Dirt enters a robot vacuum's bin through a port in its front wall. When the fan stops, or the bin is carried to be emptied, the dirt must not fall back out. Design the closure, which sits on the inside of that wall.

Datum: the port's centre. The port is 50 mm wide and 18 mm high, with 2 mm corners, in a smooth polycarbonate wall that leans 0.6° from upright. The bin's floor is 15 mm below the datum and its lid 34 mm above. The filter's frame stands 26 mm behind the wall.

Air flows inward only. It must push the closure well open, about 70°, with a loss that is negligible against the fan's 15 kPa. Fluff, hair, grit and damp dust pass all day, and nothing should give them a place to collect.

We build 50,000 robots a year.

A hinge with a pin would collect hair, so the closure is one sheet of rubber that bends. EPDM stays supple and tolerates damp dust, and a steel-rule die cuts it from sheet in one stroke.

The sheet measures 54 × 25 mm. It overlaps the port by 2 mm at the sides and bottom, so it rests on the wall when the air stops. At the top it reaches 5 mm past the port, and the upper 3.5 mm are stuck down. That leaves 21.5 mm free to swing. Opened by 70° it reaches about 20 mm into the bin, clear of the filter's frame.

Thickness is the main choice. At 0.5 mm, some tens of pascals bend it open, which is nothing against 15 kPa. Stiffness grows with the cube of thickness, so a 1 mm sheet would need eight times as much. Corners of 1 mm radius keep the edge from starting to tear.

The part in OpenSCAD (millimetres):

```openscad
// Inlet flap. Hangs inside the bin; the air that flows in pushes it open. Drawn flat, with y upward and the port's centre at (0, 39).

$fn = 96;

THROAT_W = 50;
INLET_Z = [30, 48];

INLET_FLAP = [-THROAT_W / 2 - 2, THROAT_W / 2 + 2, INLET_Z[0] - 2, INLET_Z[1] + 5];  // x0, x1, y0, y1
INLET_FLAP_T = 0.5;
INLET_FLAP_R = 1;

module rect(x0, x1, y0, y1, r) {
    offset(r = r)
        translate([x0 + r, y0 + r])
            square([x1 - x0 - 2 * r, y1 - y0 - 2 * r]);
}

linear_extrude(height = INLET_FLAP_T)
    rect(INLET_FLAP[0], INLET_FLAP[1], INLET_FLAP[2], INLET_FLAP[3], INLET_FLAP_R);
```
